This piece hangs the left drive under a robot's base plate. All sizes are from the wheel's axle.

- Base plate: its underside is 60 mm above.
- Gearhead: 80 mm square, its face 30 mm inboard of the tyre's middle, its centre 13 mm ahead of the axle. It has four M6 through holes on a 94 mm circle, and a 34 mm boss round the shaft.
- Tyre: begins 12 mm outboard of the gearhead's face.
- Anti-tip roller: turns 76 mm behind and 52 mm below, inboard of the same face, on a sleeve with an 8 mm spigot.
- Skirt: its inside is about 101 mm behind, near the hem, and needs backing against kicks.

At worst the tyre takes 320 N upward with 200 N sideways at the floor, 75 mm below; the roller can take 320 N. Dry indoor use, 300 a year.

One sheet can do all three jobs: hold the gearhead, carry the roller and back the skirt. I laser cut it from 4 mm steel and fold it once, which needs no tool at 300 a year. The upright plate lies against the gearhead. A flange 52 mm wide and 90 long meets the base plate with four M6 points.

The side load and the tyre's overhang of 28 mm add up to 200 x 108 + 320 x 28 = 31 N m at the upper motor holes. Across the 73 mm of metal left there, that is about 160 MPa against 235.

All the 8.7 mm holes take M6 clinch nuts. Those for the motor stand on the tyre's side, where a spanner would not fit. The boss gets 35 mm. A tail runs back and down to the roller's 8 mm hole, reamed because it centres the sleeve. It ends 97 mm behind the axle, so the skirt can give only about 4 mm.

CAD program (FreeCAD, mm):

```python
"""Left motor bracket. About the wheel's axle, with y up and z outboard from the gearhead's face; hand is 1 for the right one, and -1 for its mirror image."""

import math

import FreeCAD as App
import Part
from FreeCAD import Vector

AXLE_Y = 160
AXLE_Z = 75
BASE_Z = 135
MOTOR_X = 148
MOTOR_PCD = 94
MOTOR_BOSS = 34
MOTOR_OFFSET = 13
BRACKET_T, BRACKET_W, BRACKET_REACH, BRACKET_X, BRACKET_PITCH = 4, 90, 48, (112, 131), 56
ROLLER_D = 32
REAR_ROLLER = (236, 7)
PIVOT_EDGE = 11
HEM_STOP = 21
SLEEVE_SPIGOT = (8, 3.5)
CLINCH = {3: (4.2, 6.3, 1.5), 4: (5.4, 7.9, 2), 6: (8.7, 11, 4)}  # hole, body, height


def circle_of(d, count, start=0, x=0):
    angles = [math.radians(start + 360 * k / count) for k in range(count)]
    return [Vector(x + d / 2 * math.cos(a), d / 2 * math.sin(a), 0) for a in angles]


def holes(places, d, depth, way=Vector(0, 0, 1)):
    return [Part.makeCylinder(d / 2, depth, place, way) for place in places]


def outline(corners):
    """A face from corners (x, y) or (x, y, radius)."""
    points = [Vector(c[0], c[1], 0) for c in corners]
    ends, arcs = [], []
    for i, corner in enumerate(corners):
        point = points[i]
        if len(corner) < 3:
            ends.append((point, point))
            arcs.append(None)
            continue
        r = corner[2]
        before = (points[i - 1] - point).normalize()
        after = (points[(i + 1) % len(points)] - point).normalize()
        half = before.getAngle(after) / 2
        start = point + before * (r / math.tan(half))
        end = point + after * (r / math.tan(half))
        middle = point + (before + after).normalize() * (r / math.sin(half) - r)
        ends.append((start, end))
        arcs.append(Part.Arc(start, middle, end).toShape())
    edges = []
    for i, arc in enumerate(arcs):
        if arc:
            edges.append(arc)
        edges.append(Part.LineSegment(ends[i][1], ends[(i + 1) % len(ends)][0]).toShape())
    return Part.Face(Part.Wire(edges))


MOTOR_FIXINGS = circle_of(MOTOR_PCD, 4, 45, -MOTOR_OFFSET)
BRACKET_PIVOT = (REAR_ROLLER[0] - AXLE_Y, REAR_ROLLER[1] + ROLLER_D / 2 - AXLE_Z)
hand = -1

top, (back, up), edge = BASE_Z - AXLE_Z, BRACKET_PIVOT, BRACKET_W / 2 - MOTOR_OFFSET
BRACKET_FIXINGS = [Vector(-MOTOR_OFFSET + j * BRACKET_PITCH / 2, top - BRACKET_T, x - MOTOR_X) for x in BRACKET_X for j in (-1, 1)]

# sheet folded square, with an inside radius of its thickness
section = outline([
    (top, -BRACKET_REACH),
    (top, BRACKET_T, 2 * BRACKET_T),
    (-BRACKET_W / 2, BRACKET_T),
    (-BRACKET_W / 2, 0),
    (top - BRACKET_T, 0, BRACKET_T),
    (top - BRACKET_T, -BRACKET_REACH),
])
# section's x along y, and its y along z
section.Placement = App.Placement(Vector(-MOTOR_OFFSET - BRACKET_W / 2, 0, 0), App.Rotation(Vector(1, 1, 1), 120))
bracket = section.extrude(Vector(BRACKET_W, 0, 0))

# tail for the anti-tip roller
tail = outline([
    (edge, -BRACKET_W / 2),
    (back + PIVOT_EDGE, up - PIVOT_EDGE - 3, 10),
    (back + HEM_STOP, up + 8, 8),
    (back + HEM_STOP, up + 24, 8),
    (edge, BRACKET_W / 4),
]).extrude(Vector(0, 0, BRACKET_T))
bracket = bracket.fuse(tail).removeSplitter()

cutters = holes([Vector(0, 0, 0)], MOTOR_BOSS + 1, BRACKET_T)
cutters += holes(MOTOR_FIXINGS, CLINCH[6][0], BRACKET_T)
cutters += holes([Vector(back, up, 0)], SLEEVE_SPIGOT[0], BRACKET_T)
cutters += holes(BRACKET_FIXINGS, CLINCH[6][0], BRACKET_T, Vector(0, 1, 0))
bracket = bracket.cut(cutters)
if hand < 0:
    bracket = bracket.mirror(Vector(0, 0, 0), Vector(1, 0, 0))

result = bracket
Part.show(result)
```
